Design the barrel of a fire monitor's nozzle: 20 L/s at 8 bar, tested at 12. Datum: the front face of the rubber washer it seals on; z along the jet, in mm.

- It screws into a collar with a G 2 1/2 thread from z 3 to the collar's end at z 24. The washer is 56 x 74.
- A spoked disc, 65.6 across and 8 thick, sits in its rear end from z 0 and carries a central stem.
- On the stem sits a baffle with a 120 degree cone that passes radius 25 at z 207.6. Between barrel and baffle the water needs a ring of about 520 mm2.
- A sleeve with a bore of 80.1 slides on the outside. Its rear edge travels from z 76, where the barrel must stop it, to z 106. The plain bore reaches 124 forward of that edge.
- No water may run back under the sleeve. Fresh and dirty water; five a year.

Every surface here is round about one axis, so the barrel is turned from aluminium 6061-T6 tube, bored from both ends, and anodised as a running surface for the sleeve.

The thread is 19 mm long. The shoulder in front of it stays 1 mm off the collar, so the end face reaches the washer first. A 66 mm counterbore, 8 mm deep, takes the spoked disc. The wall left under the thread is about 3 mm, and 12 bar gives it only 13 MPa.

The bore is 56 mm, narrows to 50, and opens at the mouth in a 120 degree cone parallel to the baffle's. The gap between them is 3.5 mm, which gives a ring of 530 mm2 at the throat, close to the 520 that the water needs.

Outside, 79.9 mm leaves the sleeve 0.2 mm of play, and an 84 mm shoulder at z 76 stops it. An O-ring groove at z 189 stays under the sleeve over its whole travel.

The part in FreeCAD (millimetres):

```python
"""Nozzle barrel. z runs along the jet; the washer's front face, the brief's z 0, lies at z 111 here."""

import math
import FreeCAD as App
import Part
from FreeCAD import Vector

fog_at = -18
hose_thread = 75.2
collar_end = 135
sleeve_start = 205
barrel_end = 318


def chamfered(profile):
    """The corners (r, z) of a turned profile; a third number chamfers that corner."""
    points = []
    for before, p, after in zip([profile[-1], *profile], profile, [*profile[1:], profile[0]]):
        if len(p) > 2:
            for q in (before, after):
                share = p[2] / math.hypot(q[0] - p[0], q[1] - p[1])
                points.append((p[0] + (q[0] - p[0]) * share, p[1] + (q[1] - p[1]) * share))
        else:
            points.append(p)
    return points


def half_section(profile):
    points = [Vector(r, 0, z) for r, z in chamfered(profile)]
    return Part.Face(Part.makePolygon([*points, points[0]]))


washer_z = 108
barrel_start, spider_t = washer_z + 3, 8
fog_angle = 120
throat_r = 25
cone_rise = 1 / math.tan(math.radians(fog_angle / 2))
throat_z = barrel_end - 6 * cone_rise
sleeve_seal_z = 300
barrel_profile = [(33, barrel_start), (hose_thread / 2, barrel_start, 1.6), (hose_thread / 2, collar_end - 5), (36, collar_end - 5), (36, collar_end + 1), (42, collar_end + 1, 0.5), (42, sleeve_start + fog_at, 0.5), (39.95, sleeve_start + fog_at),
                  (39.95, sleeve_seal_z - 2.1), (37.6, sleeve_seal_z - 2.1), (37.6, sleeve_seal_z + 2.1), (39.95, sleeve_seal_z + 2.1), (39.95, barrel_end, 1), (throat_r + 6, barrel_end), (throat_r, throat_z), (throat_r, 262), (28, 250),
                  (28, barrel_start + spider_t), (33, barrel_start + spider_t)]

piece = half_section(barrel_profile).revolve(Vector(0, 0, 0), Vector(0, 0, 1), 360)

result = piece
Part.show(result)
```
